- Carries gas and oil vapour from a diffusion pump's boiler tube to an upright riser beside it.
- Datum: the pump's vertical axis. The boiler tube is 159 outside with a 44 mm port. The riser is 57 outside, its axis 182 away, with a 30 mm port at the same level.
- A 12 mm vapour nozzle, its tip 72 from the datum, blows level along the pipe's centre line. The far end should be narrow, so that the jet can hold 40 Pa there.
- Oil that condenses inside must run back to the boiler.
- One turn of 10 mm water tube goes round the outside.
- Vacuum inside, 1 bar outside; both joints leak-tight.
- 400 a year.

The jet wants a level, narrowing passage, and the oil wants a slope. A cone on a level axis gives both. It tapers by 5° a side, so its underside falls about 6.5 mm over the 74 mm between the two tubes, toward the boiler. A parallel pipe would have to be tilted to drain, and would then lie off the jet's line.

Outside, the cone is 49 across at the boiler tube and 36 at the riser. With a 2.5 wall the bores are 44 and 31, which fit the two ports.

It is swaged over a taper mandrel from seamless mild steel tube, 50 × 2.5, so it has no lengthwise seam to leak. Spun from flat sheet, it would need a disc about 120 across, three times the cone's mean width, and several passes with annealing between them. The ends are then milled as saddles, to the 159 and 57 diameters of the tubes, and the pipe butts on their outsides for welding. Air pressure puts only about 0.1 × 24.5 / 2.5 = 1 MPa in the wall.

CAD program (CadQuery, mm):

```python
"""Side pipe. A cone along x, saddled to the boiler tube and the riser."""

from math import cos, radians, tan
import cadquery as cq

BOILER_D = 159
SHELL_T = 2.5
RISER_X = 182
RISER_D = 57
PIPE_X = 74
PIPE_D = 50
PIPE_TAPER = 5


def pipe_r(x):
    return PIPE_D / 2 - (x - PIPE_X) * tan(radians(PIPE_TAPER))


# SHELL_T is measured square to the sloping wall
half_wall = SHELL_T / 2 / cos(radians(PIPE_TAPER))
r_start, r_end = [pipe_r(x) - SHELL_T / 2 for x in (PIPE_X, RISER_X)]

pipe = (
    cq.Workplane("XZ")
    .polyline(
        [
            (PIPE_X, r_start - half_wall),
            (RISER_X, r_end - half_wall),
            (RISER_X, r_end + half_wall),
            (PIPE_X, r_start + half_wall),
        ]
    )
    .close()
    .revolve(360, (0, 0, 0), (1, 0, 0))
)

boiler = cq.Workplane("XY").circle(BOILER_D / 2).extrude(PIPE_D, both=True)
riser = (
    cq.Workplane("XY", origin=(RISER_X, 0, 0))
    .circle(RISER_D / 2)
    .extrude(PIPE_D, both=True)
)

result = pipe.cut(boiler).cut(riser)
```
